- Last intermediate gear in a robot vacuum's wheel drive; the same piece also serves its side brushes, four in each robot, 240,000 a year.
- It turns on a fixed 2 mm steel pin between two boss faces 8.2 mm apart. Heights below are from the first face.
- Driven by: 12 teeth, module 0.6, shifted +0.3, at 16.2 mm centres, heights 0.15 to 5.05. Above that the same neighbour carries a wheel of 9.35 mm radius.
- Drives: 34 teeth, module 0.8, shifted -0.3, at 18.4 mm centres, heights 4.05 to 8.05. Below that it has a hub of 9 mm.
- Torque 0.053 N m in work, 0.282 N m when the wheel stalls; 240 rpm, and 480 rpm in the side brushes.
- Greased, in a closed case.

The centre distances settle the teeth: 42 of module 0.6 and 12 of module 0.8. Moulded in one piece, wheel and pinion need no joint to carry the torque. Acetal runs on the steel pin without a bush; the bore is 2.1 mm.

The wheel is 3.5 mm wide and so ends 0.4 mm short of the next gear's teeth. The pinion fills the rest of the 7.9 mm length, leaving 0.3 mm of end play. Twelve teeth would be undercut, so the pinion is shifted by +0.3 and the wheel by -0.3 to suit its driver.

In a stall the pinion carries 0.282/0.0048 = 59 N over 4 mm: 59/(4 x 0.8 x 0.33) = 56 MPa. That is close to yield, so stalls must be brief. From sharp corners acetal cracks at such a stress, so the tooth roots have a radius, 0.2 mm on the pinion and 0.15 mm on the wheel, which still clears the mating teeth's tips. A recess 0.8 mm deep lightens the wheel's face.

The model, in FreeCAD:

```python
"""Third gear. z = 0 is the wheel's free face, at height 0.15 from the brief's first face."""

import math
import FreeCAD as App
import Part
from FreeCAD import Vector

STACK_H = 7.9
PIN_BORE = 2.1
PINION_TEETH, SHIFT, BACKLASH = 12, 0.3, 0.1
THIRD = (0.6, 42, 0.8, 3.5)
WHEEL_ROOT_R, PINION_ROOT_R = 0.15, 0.2  # acetal cracks from sharp tooth roots


def polar(r, angle):
    return Vector(r * math.cos(math.radians(angle)), r * math.sin(math.radians(angle)), 0)


def pin(r, z0, z1):
    return Part.makeCylinder(r, z1 - z0, Vector(0, 0, z0))


def corner(before, at, after, r):
    """Start, middle and end of the arc that rounds a corner."""
    u, v = (before - at).normalize(), (after - at).normalize()
    half_angle = u.getAngle(v) / 2
    bisector = (u + v).normalize()
    reach = r / math.tan(half_angle)
    return at + u * reach, at + bisector * (r / math.sin(half_angle) - r), at + v * reach


def teeth(module, count, shift, root_r):
    """Involute outline, 20 degrees, with a tooth on +x and a radius in the corners at the roots."""
    alpha, pitch = math.radians(20), module * count / 2
    base, root, tip = pitch * math.cos(alpha), pitch - (1.25 - shift) * module, pitch + (1 + min(shift, 0.25)) * module
    thick = (math.pi / 2 + 2 * shift * math.tan(alpha)) * module - BACKLASH / 2

    def half(r):
        a = math.acos(min(base / r, 1))
        return math.degrees(thick / 2 / pitch + math.tan(alpha) - alpha - math.tan(a) + a)

    def flank(a, way):
        curve = Part.BSplineCurve()
        curve.interpolate([polar(r, a + way * half(r)) for r in radii])
        return curve.toShape()

    start = max(base, root)
    radii = [start + (tip - start) * k for k in (0, 0.15, 0.4, 0.7, 1)]
    edges = []
    for n in range(count):
        a, step = n * 360 / count, 360 / count
        edges.append(flank(a, -1))
        edges.append(Part.Arc(*[polar(tip, a + k * half(tip)) for k in (-1, 0, 1)]).toShape())
        edges.append(flank(a, 1))

        # the gap to the next tooth
        left, right = a + half(start), a + step - half(start)
        p0, p1, p2, p3 = polar(start, left), polar(root, left), polar(root, right), polar(start, right)
        first = corner(p0, p1, p2, root_r)
        second = corner(p1, p2, p3, root_r)
        edges.append(Part.LineSegment(p0, first[0]).toShape())
        edges.append(Part.Arc(*first).toShape())
        edges.append(Part.LineSegment(first[2], second[0]).toShape())
        edges.append(Part.Arc(*second).toShape())
        edges.append(Part.LineSegment(second[2], p3).toShape())
    return Part.Face(Part.Wire(edges))


sizes = THIRD

module, count, pinion_module, width = sizes
wheel = teeth(module, count, -SHIFT, WHEEL_ROOT_R).extrude(Vector(0, 0, width))
pinion = teeth(pinion_module, PINION_TEETH, SHIFT, PINION_ROOT_R).extrude(Vector(0, 0, STACK_H - width))
pinion.translate(Vector(0, 0, width))
gear = wheel.fuse(pinion).removeSplitter()

recess = pin(module * (count / 2 - 4.5), -1, 0.8).cut(pin(3, -1, 0.8))
gear = gear.cut(recess)
gear = gear.cut(pin(PIN_BORE / 2, -1, STACK_H + 1))

result = gear.removeSplitter()
Part.show(result)
```
